Under the moving arm of a benchtop sequencer, this holder takes a hand-loaded reagent cartridge and carries the gate that clamps it. From the cartridge's centre at the holder's underside, the arm is 50.5 mm up with M3 screws 31 mm behind at ±9 mm; the cartridge, 34.1 mm wide with 1 mm corners, slides in from the front with its foot 5.5 mm up and stops 11.6 mm behind; its right-hand rib lies 9.5 mm ahead, reaching 21.2 mm out from 20 mm up; six jets fall at 11 mm pitch, 3 × 2. Two 5 mm posts at ±22.8 mm guide an air manifold that reaches 24 mm behind; the gate, 54.6 mm wide inside, turns on 3 mm pins 16 mm ahead and 9.5 mm up; a plate below takes M3 screws at ±21 mm, 9 mm ahead and 19 mm behind. The open gate may take 50 N at 46 mm ahead; 200 a year.

Posts, pivots and cartridge must all line up, so I mill the holder in one piece from 6061-T6, from the top and from below, and ream the pivot holes in a jig. It is anodised black.

The bay is 34.5 mm wide, which leaves 0.2 mm a side. Its mouth flares to 39.5 mm, so the cartridge finds its way in. The cutter leaves rounded rear corners, and 5 mm reliefs there make room for the cartridge's sharper ones.

Only the right cheek has a slot for the rib, so a reversed cartridge stops at the left cheek. A shallow line across the floor shows once the cartridge is home. The jets pass through 5 mm holes.

A tower 12 mm thick rises to the arm, 1 mm behind the manifold. With 50 N on the gate, it tips about its rear edge: 50 × (46 + 37) / 6 = 690 N on two M3 screws, which they bear.

The part in build123d (millimetres):

```python
"""Cartridge holder."""

from build123d import *

UP = (0, 0, 1)
DOWN = (0, 0, -1)
RIGHT = (1, 0, 0)
LEFT = (-1, 0, 0)
STAND = (Align.CENTER, Align.CENTER, Align.MIN)
CUT = Mode.SUBTRACT
FAR = 500
PITCH = {2: 0.4, 3: 0.5, 4: 0.7, 5: 0.8, 8: 1.25}  # ISO metric coarse
DOWEL_PRESS = 0.02


def pair(*points):
    """The points, and their mirror images on the left."""
    return [(side * x, *rest) for side in (1, -1) for x, *rest in points]


def level(points, z):
    return [(x, y, z) for x, y in points]


def grid(xs, ys):
    return [(x, y) for y in ys for x in xs]


def span(size, middle=0):
    return middle - size / 2, middle + size / 2


DECK = (254, 258)
BEAM = (288, 40)
RUNNER = (46, 40, 14)
BEAM_TOP = DECK[1] + BEAM[1]
CARRIAGE_T = 5
CARRIAGE_Z = BEAM_TOP + RUNNER[2]
ARM_Z = CARRIAGE_Z + CARRIAGE_T + RUNNER[2]
HEAD = Vector(0, -4, 280.5)
CELL = 11
CELLS = grid((-CELL, 0, CELL), span(CELL))
HOLDER_W, HOLDER_Y, CHEEK_TOP, TOWER_Y, FLOOR, BAY_W = 54, (-20, 11.6, 37), 27, 25, 5.5, 34.5
FLARE, BAY_RELIEFS, SEAT_LINE = (2.5, 6), pair((BAY_W / 2 - 1, HOLDER_Y[1] - 1)), (24, 1.5, -12.3)  # the line shows once the cartridge is home
SIDE_KEY = (21.2, -9.5, 20)  # outer lower corner of the rib that stops a reversed cartridge
TOWER_TOP = ARM_Z - HEAD.Z
SHIELD_SCREWS = pair((21, -9), (21, 19))
TOWER_SCREWS = pair((9, 31))
POSTS, POST = pair((22.8, 0)), (5, 40, 8)  # diameter, length, depth in the holder
GATE_AXIS = (-16, 9.5)
PIN_D = 3


def places(points, way=UP):
    return [Plane(p, z_dir=way).location for p in points]


def bosses(points, way, d, length, mode=Mode.ADD):
    with Locations(*places(points, way)):
        Cylinder(d / 2, length, align=STAND, mode=mode)


def holes(points, way, d, depth):
    bosses(points, way, d, depth, CUT)


def tapped(points, way, d, depth):
    """Blind threads, with the drill two pitches deeper."""
    holes(points, way, d, depth)
    holes(points, way, d - PITCH[d], depth + 2 * PITCH[d])


def slab(xs, ys, zs, r=0, mode=Mode.ADD):
    with BuildSketch(Plane.XY.offset(zs[0])) as plan:
        with Locations((sum(xs) / 2, sum(ys) / 2)):
            Rectangle(abs(xs[1] - xs[0]), abs(ys[1] - ys[0]))
        if r:
            fillet(plan.vertices(), r)
    extrude(plan.sketch, zs[1] - zs[0], mode=mode)


def side_view(*points, xs=(-FAR, FAR)):
    """A prism across the product, through (y, z) points."""
    with BuildPart() as prism:
        with BuildSketch(Plane.YZ.offset(xs[0])):
            Polygon(*points, align=None)
        extrude(amount=xs[1] - xs[0], dir=RIGHT)
    return prism.part


def bay_plan():
    """Flared at its mouth, and drawn on past the holder's front."""
    (front, back_wall, _), (wider, long) = HOLDER_Y, FLARE
    right = [(BAY_W / 2 + 2.5 * wider, front - 1.5 * long), (BAY_W / 2, front + long), (BAY_W / 2, back_wall)]
    with BuildSketch() as bay:
        Polygon(*right, *[(-x, y) for x, y in right[::-1]], align=None)
        fillet(bay.vertices(), 3.1)
    return bay.sketch


def keyway_plan():
    with BuildSketch() as keyway:
        with Locations((SIDE_KEY[0] + 0.8, SIDE_KEY[1] + 3.5)):
            RectangleRounded(8, 20, 2.2, align=Align.MAX)
    return keyway.sketch


front, _, rear = HOLDER_Y
with BuildPart() as holder:
    add(side_view((front, 0), (rear, 0), (rear, TOWER_TOP), (TOWER_Y, TOWER_TOP), (TOWER_Y, CHEEK_TOP), (front, CHEEK_TOP), xs=span(HOLDER_W)))
    extrude(Pos(0, 0, FLOOR) * bay_plan(), CHEEK_TOP, mode=CUT)
    extrude(Pos(0, 0, SIDE_KEY[2] - 1) * keyway_plan(), CHEEK_TOP, mode=CUT)
    holes(level(BAY_RELIEFS, FLOOR), UP, 5, CHEEK_TOP)
    slab(span(SEAT_LINE[0]), span(*SEAT_LINE[1:]), (FLOOR - 0.3, FLOOR), 0.7, CUT)
    holes(level(CELLS, 0), UP, 5, FLOOR)
    holes(level(POSTS, CHEEK_TOP), DOWN, POST[0] - DOWEL_PRESS, POST[2] + 1)
    tapped(level(TOWER_SCREWS, TOWER_TOP), DOWN, 3, 8)
    tapped(level(SHIELD_SCREWS, 0), UP, 3, 6)
    for side, way in ((1, LEFT), (-1, RIGHT)):
        holes([(side * HOLDER_W / 2, *GATE_AXIS)], way, PIN_D - DOWEL_PRESS, 6.5)

result = holder.part
```
